- Turns air pressure into thrust in an oval bore and stops a rod from rolling.
- Datum: front face z = 0.
- Bore: 24 x 42 mm, apex arcs R9, flank arcs R34.5. Length at most 21 mm, for the stroke.
- Rod: 10 mm stub, with flats 8 mm apart from z = 14 to 20, where it steps down. A nut must clamp the piston, not the rod's step.
- Steel feet 16 mm across press both faces with 7.5 kN.
- Carries: two lip seals 3.6 mm wide, for 3 mm from groove floor to bore wall; a T-section guide band 7 mm wide, its rib 1.7 mm wide and 2.3 mm below the bore wall; a 10 x 1.5 mm O-ring on the rod at the front.
- Two disc magnets, 10 x 5 mm, one toward each apex, poles along the stroke.
- A buffer on each face, with 2.5 mm pegs 12.5 mm above and below the axis.
- 10 bar, 1 m/s; 6,000 a year.

The outline is constant, so the blank is a slice of oval extrusion in 6061-T6, light and strong enough for the clamp. The front foot bears on about 63 mm² round the O-ring's seat, so 7.5 kN gives 119 MPa. Rim, grooves and bore are milled in one set-up, which keeps them true to each other.

It is 20.5 mm long, 0.5 mm past the rod's step, so the nut meets the piston first. The rim stands 0.4 mm inside the bore: the band guides, and metal doesn't touch.

Seal grooves 4 mm wide, their floors 3 mm inside the bore wall, lie 1.5 mm from each face. Between them the band has a seat 7.2 mm wide, with a deeper 2 mm groove for its rib. A slot 8 mm wide at the back takes the rod's flats.

Each magnet slot is 12.6 x 5.1 mm and opens under the band. It accepts a disc only with its poles along the stroke. With one at each apex, the piston works either way up. Peg holes are 2.6 mm.

The model, in CadQuery:

```python
"""Piston."""

import math
import cadquery as cq

STROKE = 100
OVER_STROKE = 0.5  # the stroke is held to +1.5/-0, so no cylinder may fall short of it
LENGTH = 94 + STROKE
CAP_L = 30
BARREL_L = LENGTH - 2 * CAP_L
BORE_W, BORE_H, APEX_R = 24, 42, 9
APEX_Y = BORE_H / 2 - APEX_R
FLANK_R = (APEX_Y**2 + BORE_W**2 / 4 - APEX_R**2) / (BORE_W - 2 * APEX_R)
FLANK_X = FLANK_R - BORE_W / 2
FLANK_ANGLE = math.atan2(APEX_Y, FLANK_X)
SPIGOT_L = 5
BUFFER_T = 1.5
PEG_Y = 12.5
PEG_HOLE_D = 2.6
PEG_HOLE_L = 2
PEG_PLACES = [(0, PEG_Y), (0, -PEG_Y)]
PISTON_L = BARREL_L - 2 * (SPIGOT_L + BUFFER_T) - STROKE - OVER_STROKE
PISTON_GAP, PISTON_CHAMFER = 0.4, 0.3
SEAL_GROOVE_AT, SEAL_GROOVE_W, SEAL_GLAND = 1.5, 4, 3
BAND_SEAT_W = 7.2
BAND_SEAT = 1.4
RIB_GROOVE_W = 2
RIB_SEAT = 2.4
PISTON_GROOVES = [(SEAL_GROOVE_AT, SEAL_GROOVE_W, SEAL_GLAND), (PISTON_L - SEAL_GROOVE_AT - SEAL_GROOVE_W, SEAL_GROOVE_W, SEAL_GLAND),
                  ((PISTON_L - BAND_SEAT_W) / 2, BAND_SEAT_W, BAND_SEAT), ((PISTON_L - RIB_GROOVE_W) / 2, RIB_GROOVE_W, RIB_SEAT)]  # start, width, depth under the bore
MAGNET_D = 10
MAGNET_Y = 13.4
MAGNET_SLOT_L, MAGNET_SLOT_W, MAGNET_SLOT_R = 12.6, 5.1, 1.6  # takes the disc only with its poles along the stroke
MAGNET_FLOOR_Y = MAGNET_Y - MAGNET_D / 2
STUB_D = 10
KEY_AF, KEY_L, KEY_SLOT_L, KEY_SLOT_R, KEY_SLOT_DEPTH = 8, 6, 12, 3, 6.5  # the slot runs on into the bore
PISTON_RING_SEAT_D = 12.3
PISTON_RING_SEAT_L = 2


def tan(degrees):
    return math.tan(math.radians(degrees))


def drill_point(d, angle=140):
    return d / 2 / tan(angle / 2)


def oval_corner(inset):
    """Where a flank meets an apex arc, on the oval that lies inset inside the bore."""
    r = APEX_R - inset
    return r * math.cos(FLANK_ANGLE), APEX_Y + r * math.sin(FLANK_ANGLE)


def oval(inset=0, z=0):
    """The bore's outline, drawn in by inset all round."""
    x, y = oval_corner(inset)
    return (
        cq.Workplane("XY", origin=(0, 0, z))
        .moveTo(x, -y)
        .threePointArc((BORE_W / 2 - inset, 0), (x, y))
        .threePointArc((0, BORE_H / 2 - inset), (-x, y))
        .threePointArc((-BORE_W / 2 + inset, 0), (-x, -y))
        .threePointArc((0, -BORE_H / 2 + inset), (x, -y))
        .close()
    )


def oval_groove(z, width, depth):
    return oval(-1, z).extrude(width).cut(oval(depth, z).extrude(width))


def rounded_rect(length, width, radius):
    return cq.Sketch().rect(length, width).vertices().fillet(radius)


piston = oval(PISTON_GAP).extrude(PISTON_L).faces("|Z").edges().chamfer(PISTON_CHAMFER)
for groove in PISTON_GROOVES:
    piston = piston.cut(oval_groove(*groove))

piston = (
    piston.copyWorkplane(cq.Workplane("YX"))
    .pushPoints([(0, 0)])
    .cskHole(PISTON_RING_SEAT_D, PISTON_RING_SEAT_D + 2 * PISTON_CHAMFER, 90, PISTON_RING_SEAT_L)
    .pushPoints([(0, 0)])
    .hole(STUB_D, PISTON_L - KEY_L)
)

# takes the rod's flats
key_slot = (
    cq.Workplane("XY", origin=(0, 0, PISTON_L))
    .placeSketch(rounded_rect(KEY_AF, KEY_SLOT_L, KEY_SLOT_R))
    .extrude(-KEY_SLOT_DEPTH)
)
piston = piston.cut(key_slot)

for s in (1, -1):
    magnet_slot = (
        cq.Workplane(cq.Plane((0, s * MAGNET_FLOOR_Y, PISTON_L / 2), (1, 0, 0), (0, s, 0)))
        .placeSketch(rounded_rect(MAGNET_SLOT_L, MAGNET_SLOT_W, MAGNET_SLOT_R))
        .extrude(BORE_H / 2)
    )
    piston = piston.cut(magnet_slot)

peg_hole = (
    cq.Workplane("XZ")
    .polyline([(0, 0), (PEG_HOLE_D / 2, 0), (PEG_HOLE_D / 2, -PEG_HOLE_L), (0, -PEG_HOLE_L - drill_point(PEG_HOLE_D))])
    .close()
    .revolve(360, (0, 0, 0), (0, 1, 0))
)
for x, y in PEG_PLACES:
    top_hole = peg_hole.translate((x, y, PISTON_L))
    bottom_hole = top_hole.mirror("XY", (0, 0, PISTON_L / 2))
    piston = piston.cut(top_hole).cut(bottom_hole)

result = piston
```
